One leg of a walking robot hangs on a carriage that runs along a hardened 8 mm rod. This part holds the carriage's two ball bushings.

- Bushings: 8 x 15 x 24 mm, both on the same rod.
- The carriage has two plates, each 1.5 mm thick, 30 mm apart inside, with a 17 mm hole in each. The part must stay put between them; they are screwed together round it.
- Its rear end stands 2.5 mm behind the rear plate and is the carriage's stop against a fixed post.
- Ahead of the front plate there are 18.5 mm of room.
- The leg tilts the carriage with up to 6 N m.
- Six a year, for a robot that must be light.

Two 24 mm bushings need 48 mm, but the plates span only 33 outside. So the housing runs forward into the free room. It is 53.5 mm long in all and ends 0.5 mm short of the limit. This puts the bushings' middles 29 mm apart, and 6 N m then loads each with 6 / 0.029 = 207 N.

I turn it from 6061-T6. A 15 mm seat, 24.3 deep, enters from each end, and the 13.5 mm bore between them leaves a lip that both bushings stop against. The body is 16.97 mm across, to slide into the plates' holes, which leaves a wall of about 1 mm.

Two collars, 19 mm across and 1.5 wide, have their outer faces 30 mm apart. They bear on the insides of the plates, so closing the carriage locates the housing without a screw. The plain rear end is the stop.

The part in OpenSCAD (millimetres):

```openscad
// Bushing housing. A ball bushing is pressed in from each end, and its two collars lie between the cheeks. Its end z = 0 is the carriage's rear stop.

$fn = 96;
eps = 0.01;

STRIDE = 80;
LEAD_IN = 0.3;
SEAT_GRIP = 0.005;
WHEEL_W = 8;
CELL = 140;
PLATE_T = 6;
WHEEL_GAP = 1;
WHEEL_BACK = PLATE_T + WHEEL_GAP + WHEEL_W;
BULKHEAD_BACK = WHEEL_BACK + WHEEL_GAP + PLATE_T;
SCREW_L = CELL - BULKHEAD_BACK;
CARRIAGE_L = SCREW_L - STRIDE;
CHEEK_GAP = 30;
BALL_BUSHING = [8, 15, 24];  // LBBR 8
HOUSING_SEAT_D = 17;
HOUSING_COLLAR_D = 19;
HOUSING_COLLAR_T = 1.5;
HOUSING_LIP_D = 13.5;
HOUSING_L = CARRIAGE_L + BULKHEAD_BACK - PLATE_T - 0.5;
BUSHING_SEAT_L = BALL_BUSHING[2] + LEAD_IN;

// A seat for a bearing or a hub below z = 0, with its lead-in.
module seat(diameter, depth, grip = SEAT_GRIP) {
    r = (diameter - grip) / 2;
    rotate_extrude()
        polygon([
            [0, eps], [r + LEAD_IN, eps], [r + LEAD_IN, 0],
            [r, -LEAD_IN], [r, -depth], [0, -depth]
        ]);
}

// A cylinder on z = 0 with both ends chamfered.
module chamfered_cylinder(d, h, c) {
    r = d / 2;
    rotate_extrude()
        polygon([
            [0, 0], [r - c, 0], [r, c],
            [r, h - c], [r - c, h], [0, h]
        ]);
}

HOUSING_D = HOUSING_SEAT_D - 0.03;
HOUSING_COLLARS = [(CARRIAGE_L - CHEEK_GAP) / 2, (CARRIAGE_L + CHEEK_GAP) / 2 - HOUSING_COLLAR_T];

difference() {
    union() {
        chamfered_cylinder(HOUSING_D, HOUSING_L, LEAD_IN);
        for (z = HOUSING_COLLARS)
            translate([0, 0, z])
                cylinder(d = HOUSING_COLLAR_D, h = HOUSING_COLLAR_T);
    }
    translate([0, 0, -eps])
        cylinder(d = HOUSING_LIP_D, h = HOUSING_L + 2 * eps);
    translate([0, 0, HOUSING_L])
        seat(BALL_BUSHING[1], BUSHING_SEAT_L);
    rotate([180, 0, 0])
        seat(BALL_BUSHING[1], BUSHING_SEAT_L);
}
```
